A pipe is needed to take the first process gas from its inlet on a gas cart's front to its needle valve. The gas is argon, nitrogen, hydrogen or methane at up to 5 bar, and it must stay clean.

Origin on the floor under the cart's middle, x right, y to the rear, z up, in mm. Both ends are double-ferrule fittings for 6.35 mm tube, which enters them by 15.2:
- inlet: mouth at (108, -274, 524), open to the rear
- valve: mouth at (-148, -285.8, 616), open to the right

In the way are:
- the second valve, 24 wide, at x = -90 on the same level
- that valve's outgoing pipe, at x = -90 and z = 616 back to y = -120, where it drops
- the second gas's pipe, which crosses at y = -225 and z = 570 between x = 172 and -32
- two more pipes, at x = 32 and x = 90, z = 616

60 a year.

The straight way to the valve is barred by the second valve and its pipes, so this pipe goes behind and below them. It runs back to y = -180, climbs to z = 570, crosses to x = -122, climbs to the valve's level and comes forward between the two valves.

The crossing lies 46 mm under the pipes at z = 616 and 45 mm behind the second gas's pipe. That leaves over 38 mm of air for fingers and spanners.

It is one length of 316L tube with five bends, so there is no joint to leak between the fittings. 316L does not rust and shed particles into the gas. With a wall of 0.9 mm, 5 bar gives a hoop stress of only 0.5 x 6.35 / 1.8 = 1.8 MPa.

All bends have a 15 mm radius, so one former makes them. Each 46 mm climb keeps 16 mm straight between its bends. At the valve 11 mm stays straight outside the fitting, so the ferrules grip round tube.

The part in CadQuery (millimetres):

```python
"""First inlet pipe."""

import cadquery as cq

CART = 600
PANEL_T = 1.2
VALVES_X = (-180, -90, 90)
VALVE_Z = 616
GAS_INLETS_X = (108, 172)
GAS_INLET_Z = 524
PIPE_D, PIPE_WALL, PIPE_R, PIPE_IN = 6.35, 0.9, 15, 15.2  # 1/4 inch tube; it enters a double-ferrule fitting by 0.60 inch, to the shoulder
PIPE_BORE = PIPE_D - 2 * PIPE_WALL
VALVE_PORT = 32
VALVE_SHOULDER = 13
UNION_IN = 26

VALVE_Y = -CART / 2 + PANEL_T + VALVE_SHOULDER
VALVE_SEAT = VALVE_PORT - PIPE_IN
UNION_SEAT = CART / 2 - UNION_IN + PIPE_IN
VALVE_TURN, CROSSING_Z = 58, 570


def inlet_run(channel, y):
    start, valve = GAS_INLETS_X[channel], VALVES_X[channel]
    turn = valve + VALVE_TURN
    return [(start, -UNION_SEAT, GAS_INLET_Z), (start, y, GAS_INLET_Z), (start, y, CROSSING_Z), (turn, y, CROSSING_Z),
            (turn, y, VALVE_Z), (turn, VALVE_Y, VALVE_Z), (valve + VALVE_SEAT, VALVE_Y, VALVE_Z)]


points = inlet_run(0, y=-180)  # the corners of the centre line
path = cq.Wire.makePolygon([cq.Vector(*p) for p in points]).fillet(PIPE_R)

pipe = (
    cq.Workplane("ZX", origin=points[0])
    .circle(PIPE_D / 2)
    .circle(PIPE_BORE / 2)
    .sweep(path)
)

result = pipe
```
